- Closes the top and right side of a welding power source, 300 wide, 518 long, 488 mm high, and lets cooling air in.
- Datum: the case's front lower right corner; y to the rear, z up, x from the middle.
- Side: tapping screws into the case at y = 12 and 506, z = 24, 154, 450, and at (259, 12).
- Top: two more at x = −128, y = 12 and 506.
- On the side hangs a pendant cradle: M4 at (59.9, 301.8) and (101.3, 456.3), its brace at (307.8, 399.9).
- On top: a controller at x = ±139, y = 263 and 388; a support arch at x = ±92 and ±114, y = 49; an M4 earth point underneath at (−60, 148).
- Spatter and dripping water; live parts inside.
- 200 a year.

Top and side in one sheet save a seam on the upper right edge, where drips would enter. One bend joins them, and the left side stays open for a panel of its own.

The sheet is 1.5 mm DC01. It needs 28 louvres, all alike, so a turret punch makes holes and louvres in one clamping, before the bend. At 200 a year a full-size press tool wouldn't pay, while one louvre tool serves every row.

The louvres are 88 mm long and 3.5 mm high, in two columns of 14 at 10 mm pitch, from 104 to 234 mm up. They open downward, so drips run past, and a finger can't enter. The hood's inside stands only 2 mm clear of the sheet's outer face, over a mean length of 83 mm, so together they open about 28 × 2 × 83 = 4,650 mm².

Screws that hold the cover pass through nine 4.8 mm holes. Controller, arch and brace bite into nine 3.3 mm ones. Two of 4.5 mm pass the cradle's M4 screws, and one of 5.4 mm takes the earth point's M4 clinch nut. Without these 21 holes the cover could be neither fastened nor earthed, and nothing could be screwed to it.

The cradle leans, and its two M4 threads are 160 mm apart. Holes at whole millimetres would be 159.4 mm apart: 0.6 mm too close, where the screws have 0.5 mm of play. So the holes for cradle and brace are placed to 0.1 mm.

The part in build123d (millimetres):

```python
"""Welder cover."""

import math
from collections import defaultdict, namedtuple
from functools import cache
from build123d import *

DECK_Z = 143
CHASSIS_W = 300
BEAM_H = 50
BEAM_Z = 708
SHELF_T = 2
RISER_H = 40
SHELF_Z = BEAM_Z + BEAM_H + RISER_H + SHELF_T
Case = namedtuple("Case", "w l h y z")
SHEET = 1.5
BUFFER_H = 6
WELDER = Case(CHASSIS_W, 518, 488, 512, DECK_Z + BUFFER_H)
FEEDER = Case(250, 240, 286, 610, SHELF_Z)
LOUVRE, LOUVRE_COLUMNS, LOUVRE_Z, LOUVRE_PITCH, LOUVRE_ROWS = (88, 6, 3.5), (92, 210), 104, 10, 14
DOOR_X = -67
DOOR_GAP = 1


def chamfered(profile):
    """A turned profile of (r, z) or (r, z, chamfer), with its chamfers drawn out."""
    points = []
    for k, (r, z, *size) in enumerate(profile):
        for other in (profile[k - 1], profile[(k + 1) % len(profile)]) if size else ():
            share = size[0] / math.dist((r, z), other[:2])
            points.append((r + (other[0] - r) * share, z + (other[1] - z) * share))
        points += [] if size else [(r, z)]
    return points


def turned(profile):
    return Solid.revolve(Face(Wire.make_polygon([(r, 0, z) for r, z in chamfered(profile)])), 360, Axis.Z)


def block(x0, x1, y0, y1, z0, z1):
    return Solid.make_box(x1 - x0, y1 - y0, z1 - z0, Plane(origin=(x0, y0, z0)))


def flange(a, b, t, *legs):
    """A flange on the edge a to b of a sheet that lies on z = 0, left of that edge. A leg is (angle, straight length); the inner radius is t."""
    a, b = Vector(*a), Vector(*b)
    ahead, up, at, sides = (b - a).normalized().cross(Vector(0, 0, 1)), Vector(0, 0, 1), a + Vector(0, 0, t / 2), ([], [])
    ends = [Edge.make_line(a, a + up * t)]
    for angle, straight in legs:
        way, turn = math.copysign(1, angle), math.radians(abs(angle))
        centre = at + up * (way * 1.5 * t)
        spokes = [ahead * math.sin(turn * k / 2) - up * (way * math.cos(turn * k / 2)) for k in range(3)]
        ahead, up = ahead * math.cos(turn) + up * (way * math.sin(turn)), spokes[2] * -way
        for edges, r in zip(sides, (1.5 * t + way * t / 2, 1.5 * t - way * t / 2)):
            arc = [centre + spoke * r for spoke in spokes]
            edges += [Edge.make_three_point_arc(*arc), Edge.make_line(arc[2], arc[2] + ahead * straight)]
        at = centre + spokes[2] * (1.5 * t) + ahead * straight
    ends.append(Edge.make_line(at - up * (t / 2), at + up * (t / 2)))
    return Solid.extrude(Face(Wire(ends + sides[0] + sides[1])), b - a)


def louvres(size, spots):
    """What louvres (length, width, height), open toward -y, take from a sheet on z = 0, and the hoods that they raise."""
    l, w, h = size

    def wedge(z):
        foot = [(-l / 2, -w / 2, z), (l / 2, -w / 2, z), (l / 2, w / 2, z), (-l / 2, w / 2, z)]
        left, right = (h - l / 2, -w / 2, z + h), (l / 2 - h, -w / 2, z + h)
        sides = (foot, [foot[0], foot[1], right, left], [foot[3], foot[2], right, left], [foot[0], foot[3], left], [foot[1], foot[2], right])
        return Solid(Shell([Face(Wire.make_polygon(side)) for side in sides])).fix()

    hood = wedge(SHEET).fuse(block(-l / 2, l / 2, -w / 2, w / 2, 0, SHEET)).cut(wedge(0)).solid()
    return [block(x - l / 2, x + l / 2, y - w / 2, y + w / 2, 0, SHEET) for x, y in spots], [Pos(x, y) * hood for x, y in spots]


Bore = namedtuple("Bore", "kind at way d depth")
BORES = defaultdict(list)
# Holes by diameter, from the case's front lower right corner: (y, z) in the side, (x, y) in the top with x from the middle.
# The cradle leans, so its two holes (4.5) and its brace's (3.3) don't fall on whole millimetres.
SIDE_HOLES = {4.8: [(y, z) for y in (12, 506) for z in (24, 154, 450)] + [(259, 12)], 4.5: [(59.9, 301.8), (101.3, 456.3)], 3.3: [(307.8, 399.9)]}
# Cover's screws; controller and arch; clinch nut of the earth point
TOP_HOLES = {4.8: [(-128, 12), (-128, 506)], 3.3: [(x, y) for x in (-139, 139) for y in (263, 388)] + [(x, 49) for x in (-114, -92, 92, 114)], 5.4: [(-60, 148)]}
BORES["Welder cover"] += [Bore("drill", (y, z, SHEET), (0, 0, -1), d, SHEET) for d, spots in SIDE_HOLES.items() for y, z in spots]
BORES["Welder cover"] += [Bore("drill", (y, WELDER.h, x - WELDER.w / 2 + SHEET), (0, -1, 0), d, SHEET) for d, spots in TOP_HOLES.items() for x, y in spots]
PITCH = {2: 0.4, 2.5: 0.45, 3: 0.5, 4: 0.7, 5: 0.8, 6: 1, 8: 1.25, 12: 0.75, 20: 1.5, 25: 1.5, 50: 2}
DRILL_POINT = 118


def drilled_depth(bore):
    return bore.depth + 2.5 * PITCH[bore.d]


def bore_solid(bore, draft=0):
    r, depth = bore.d / 2, bore.depth
    if bore.kind in ("tap", "dowel"):
        core, deep = r - (PITCH[bore.d] / 2 if bore.kind == "tap" else 0.1), drilled_depth(bore)
        profile = [(r, -0.5), (r, depth), (core, depth), (core, deep), (0, deep + core / math.tan(math.radians(DRILL_POINT / 2))), (0, -0.5)]
    elif bore.kind == "sink":
        profile = [(r + 1, -1), (0, r), (0, -1)]
    else:
        end = depth + (0 if bore.kind == "flat" else 0.6)
        mouth, far = (r + end * draft, r) if bore.kind == "flat" else (r, r + end * draft)
        profile = [(mouth, -0.6), (far, end), (0, end), (0, -0.6)]
    return Plane(bore.at, z_dir=bore.way).location * turned(profile)


def holes(piece, draft=0):
    return [bore_solid(bore, draft) for bore in BORES[piece]]


def side_louvres(side):
    """In the right (1) or left (-1) panel, seen from outside, from its lower front corner."""
    return [(side * x, LOUVRE_Z + LOUVRE_PITCH * k) for x in LOUVRE_COLUMNS for k in range(LOUVRE_ROWS)]


@cache
def make_case_cover(name, case, vented=False):
    """The right side lies on z = 0 with its outer face up; the top folds down from it.
    From the case's lower front corner, x runs to the rear and y up; z points out to the right."""
    top, across = case.h - 2 * SHEET, case.w / 2 - DOOR_X - DOOR_GAP / 2 if case is FEEDER else case.w
    with BuildPart() as part:
        add(block(0, case.l, 0, top, 0, SHEET))
        add(flange((case.l, top), (0, top), SHEET, (-90, across - 2 * SHEET)))
        if vented:
            openings, hoods = louvres(LOUVRE, side_louvres(1))
            add(openings, mode=Mode.SUBTRACT)
            add(hoods)
        add(holes(name), mode=Mode.SUBTRACT)
    return part.part


result = make_case_cover('Welder cover', WELDER, True)
```
